Inside a robot's lift column hangs a cable loop that follows the arm. Its fixed end enters through a window in the column's side wall and has to be held there. This part does that.

- Wall: 4 mm thick. The window is 10.5 mm wide and 50 mm high.
- Threads: two M3 in the wall's outer face, 13 mm above the window's lower edge, 15.75 mm to one side of its centreline and 13.25 mm to the other.
- Cable: 3.4 mm thick. It comes in through the upper part of the window, turns down and hangs on the centreline, close to the wall's inner face.
- Nobody can reach inside the column to fasten the cable, so that must be done from outside.
- The load is the weight of 374 mm of cable, under 1 N, swayed by an arm that moves at 600 mm/s.
- Quantity: 200 a year.

The cable must be fastened where hands can reach, and then end up inside the column. So the anchor carries its own tie point: the cable is tied to it outside the column, and both go in through the window together.

A 3 mm plate, 37 × 18 mm, lies on the outside of the wall and takes the two screws. Behind it a 9.5 mm wide block fills the wall's thickness, with 0.5 mm of play on each side in the window. On the block stands a small bridge with a 3.2 × 1.8 mm opening for the cable tie. It holds the cable 3.2 mm off the wall.

The anchor takes up only 18 mm of the window's height. Above it 28 mm stay open, and there the cable comes in and turns down.

The load is tiny, so PA12 is ample. Printing forms the cross opening under the bridge directly, and 200 a year wouldn't pay for a mould.

The model, in OpenSCAD:

```openscad
// Loop anchor. The cable is tied to its bridge outside the column; then it goes in through the window.
// Drawn where it sits in the robot: z counts up from the column's foot, and the window's lower edge is at z = 335.
// The window's centreline is at x = -97.25. The wall's outer face is at y = -62, and the column's inside lies toward +y.

$fn = 96;
eps = 0.01;

SIDE = 4;
COLUMN_Y = [-62, 41];
LOOP_WINDOW = [10.5, [335, 385]];
LOOP_TIE = [-97.25, 348];
ANCHOR_X = [-117, -80];
ANCHOR_H = 18;
ANCHOR_T = 3;
ANCHOR_SCREW_X = [-113, -84];
TIE_MOUNT = [10, 3.2];

BOX_Y = [COLUMN_Y[0] + SIDE, COLUMN_Y[1] - SIDE];

x = LOOP_TIE[0];
z = LOOP_TIE[1];
top = BOX_Y[0] + TIE_MOUNT[1];

function about(middle, size) = [middle - size / 2, middle + size / 2];

// A rectangular boss or pocket between limits.
module pad(xs, ys, zs) {
    translate([xs[0], ys[0], zs[0]])
        cube([xs[1] - xs[0], ys[1] - ys[0], zs[1] - zs[0]]);
}

module plate() {
    difference() {
        pad(ANCHOR_X, [COLUMN_Y[0] - ANCHOR_T, COLUMN_Y[0]], about(z, ANCHOR_H));
        for (screw_x = ANCHOR_SCREW_X)
            translate([screw_x, COLUMN_Y[0] + eps, z])
                rotate([90, 0, 0])
                    cylinder(d = 3.4, h = ANCHOR_T + 2 * eps);
    }
}

// The bridge is rooted in the block that sits in the lower part of the window.
module bridge() {
    difference() {
        pad(about(x, 4), [COLUMN_Y[0], top], about(z, 8));
        pad(about(x, 4 + 2 * eps), [BOX_Y[0] - eps, top - 1.4], about(z, 3.2));
    }
}

union() {
    plate();
    pad(about(x, LOOP_WINDOW[0] - 1), [COLUMN_Y[0] - ANCHOR_T / 2, BOX_Y[0]], about(z, ANCHOR_H));
    bridge();
}
```
